Design the piece that connects a robot's shin to its ankle. The shin is a square aluminium tube with a 28.6 mm bore that ends 60 mm above the ankle axis; the joint there is permanent. At the ankle, a 50 mm round unit has its flat end face 4.8 mm to one side of the leg's middle plane, with four M4 threads on a 34 mm circle, set at 45° to the shin. The tube's inner wall on that side is 14.3 mm from the middle plane. The foot turns round the ankle and leaves a space of 40 mm radius and 33 mm to the side. A push on the toe puts about 20 N m on the ankle. The yearly number is 24.

Tube wall and ankle face are parallel and 9.5 mm apart, so a flat plate 9.53 mm thick fills the distance exactly and needs no bend or step. Laser cutting makes the outline; the four 4.5 mm screw holes are drilled in a jig.

The upper end is a tongue 28.2 mm wide that reaches 40 mm into the tube and lies against its wall, ready for welding. Below the tube the plate widens to 44 mm to carry the 34 mm screw circle, and ends in a rounded tip 23 mm past the axis, well inside the foot's 40 mm.

The tongue is the weakest place. There the toe's push makes about 22 N m, edge-on to the plate: 22,000 / (9.53 × 28.2² / 6) = 17 MPa. Aluminium 6061-T6 welds to the tube and carries that easily after welding.

CAD program (CadQuery, mm):

```python
"""Shin plate. Laps the inside of the shin tube, and carries the ankle.

The origin is at the knee: z runs down the shin, with the ankle axis at z = 462, and y = 0 is the leg's middle plane.
"""

import cadquery as cq

SHIN = 462
LEG_TUBE = 38.1
LEG_WALL = 4.76
LEG_PLATE = 9.53
ANKLE_PCD = 34
SHIN_TUBE_END = SHIN - 60
PLATE_LAP = 40

CLEAR = {4: 4.5}

tongue = LEG_TUBE / 2 - LEG_WALL - 0.2
half = [(SHIN_TUBE_END - PLATE_LAP, tongue), (SHIN_TUBE_END + 2, tongue), (SHIN - 20, 22), (SHIN + 23, 22)]

plate = (
    cq.Workplane("ZX", origin=(0, LEG_PLATE / 2, 0))  # sketches in (z, x), drawn along y
    .polyline([(z, -x) for z, x in half] + half[::-1])
    .close()
    .extrude(LEG_PLATE)
)
plate = plate.edges("|Y").edges(">>Z[-2]").fillet(10)
plate = plate.edges("|Y").edges("<Z").fillet(2)
plate = plate.edges("|Y").edges(">Z").fillet(21)

# ankle screws
result = (
    plate.copyWorkplane(cq.Workplane("ZX", origin=(0, 1.5 * LEG_PLATE, SHIN)))
    .polarArray(ANKLE_PCD / 2, 45, 360, 4)
    .hole(CLEAR[4])
)
```
